Two side plates of a robotic wheelchair stand 406 mm apart and must be held square just under the seat pan, at two places along the chassis; that makes two pieces a year. The pan lies on the member's top face and is held by M4 screws 180 mm to each side of the middle, while at the front place a battery connector hangs from the underside by M4 screws 35 mm to each side. The front wheels squeeze the member with up to 350 N, someone may lean on the pan with 500 N at mid-span, and the surroundings are dry.

Square tube of S235, 30 × 30 × 4, sawn to 406 mm, welds flat against both plates and offers flat faces above and below.

Strength doesn't set the wall. With 500 N at mid-span the moment is 500 × 0.406 / 4 = 51 N m, and the section modulus of 2,930 mm³, rounded corners allowed for, keeps the stress near 17 MPa. The threads set it: 4 mm gives M4 more than five turns, where 2 mm would give fewer than three. So pan and connector screw directly into the tube, without nuts that nobody could reach inside it.

The threads are drilled and tapped in a jig, two in the top and two in the underside. Both tubes are made alike, and the rear one leaves its lower threads empty, which saves a second drawing and a mix-up at the welding bench.

The part in CadQuery (millimetres):

```python
"""Cross tube, along z from one end: its middle is at z = 203, and its top faces +y."""

import cadquery as cq

SIDES = (-1, 1)
PLATE_U = 203
CROSS_SIZE = 30
CROSS_WALL = 4
SOCKET_LUG = 35
PAN_SCREW_U = 180
THREAD = 4  # M4, tapped through the wall


def box_section(size, wall, length):
    bore = size - 2 * wall
    inside = cq.Workplane("XY").rect(bore, bore).extrude(length).edges("|Z").fillet(1)
    return cq.Workplane("XY").rect(size, size).extrude(length).edges("|Z").fillet(wall + 1).cut(inside)


length = 2 * PLATE_U
part = box_section(CROSS_SIZE, CROSS_WALL, length)

for k, u in ((1, PAN_SCREW_U), (-1, SOCKET_LUG)):
    holes = (
        cq.Workplane("XZ", origin=(0, k * CROSS_SIZE / 2, PLATE_U))
        .pushPoints([(0, s * u) for s in SIDES])
        .circle(THREAD / 2)
        .extrude(k * (CROSS_WALL + 2))
    )
    part = part.cut(holes)

result = part
```
